Inside a sealing machine, a sheet-metal shelf for battery cells stands on the chamber's floor. Its height must be adjustable. Two of these feet hold it, one inside each of its legs.

The floor has two M5 threads, 28 mm apart in line and 9.5 deep; the screws are 20 long. The leg's inner face is upright, parallel to that line and 7.5 mm from it. The leg is 3 mm thick and slotted for two M4 × 12 screws with 0.8 washers, 33 mm either side of the middle and 14 above the floor. The shelf leaves 40 mm of height.

Each foot takes half of a 1 kg cell plus a hand's push, say 50 N. Electrolyte drips here, and the floor is wiped daily. 240 a year.

A plain block does this, so I start from 6061 flat bar, 15 × 20, sawn to 90. With the floor screws on its middle line, the 15 width puts its side exactly on the leg.

The leg's screws are 66 apart, and a length of 90 leaves 12 beyond each. Their M4 threads go right through the width; about 8 mm of each screw engages. The load of some 55 N is held by friction under the two screw heads, so the slots can slide when they are loosened.

The floor screws stand between them. Counterbores 10 across and 8 deep sink their heads and leave 12 to clamp, which puts 8 of each 20 mm screw in the floor's 9.5 of thread. The block is 20 high, half the room given. It is left bare, as electrolyte is wiped off daily.

The part in build123d (millimetres):

```python
"""Shelf rail."""

from build123d import *

X, Y, Z = Vector(1, 0, 0), Vector(0, 1, 0), Vector(0, 0, 1)
HIGH = (Align.CENTER, Align.CENTER, Align.MAX)
BOTH = (-1, 1)
CLEAR = {3: 3.4, 4: 4.5, 5: 5.5, 6: 6.6, 8: 9}  # ISO 273, medium
COUNTERBORE = {5: 10, 6: 11}
SHELF_RAIL = (15, 90, 20)
SHELF_SCREW_Y = 33
SHELF_SCREW_UP = 14
RAIL_SCREW_Y = 14
RAIL_GRIP = 12


def at(point, axis=Z, x=None):
    """A place whose own z lies along axis."""
    return Location(Plane(origin=point, x_dir=x or (Y if abs(Vector(axis).X) > 0.9 else X), z_dir=axis))


def level(points, z, axis=Z, x=None):
    """Places at the points (x, y), all at one height."""
    return [at((u, v, z), axis, x) for u, v in points]


def slab(w, h, z0, z1, centre=(0, 0), mode=Mode.ADD):
    with Locations((*centre, (z0 + z1) / 2)):
        Box(w, h, abs(z1 - z0), mode=mode)


def drilled(places, d, depth):
    with Locations(*places):
        Cylinder(d / 2, depth, align=HIGH, mode=Mode.SUBTRACT)


def counterbored(places, screw, sunk, depth, hole=None):
    drilled(places, COUNTERBORE[screw], sunk)
    drilled(places, hole or CLEAR[screw], depth)


width, length, height = SHELF_RAIL
with BuildPart() as rail:
    slab(width, length, 0, height)
    counterbored(level([(0, s * RAIL_SCREW_Y) for s in BOTH], height), 5, height - RAIL_GRIP, height)
    drilled([at((width / 2, s * SHELF_SCREW_Y, SHELF_SCREW_UP), X) for s in BOTH], 4, width)  # M4

result = rail.part
```
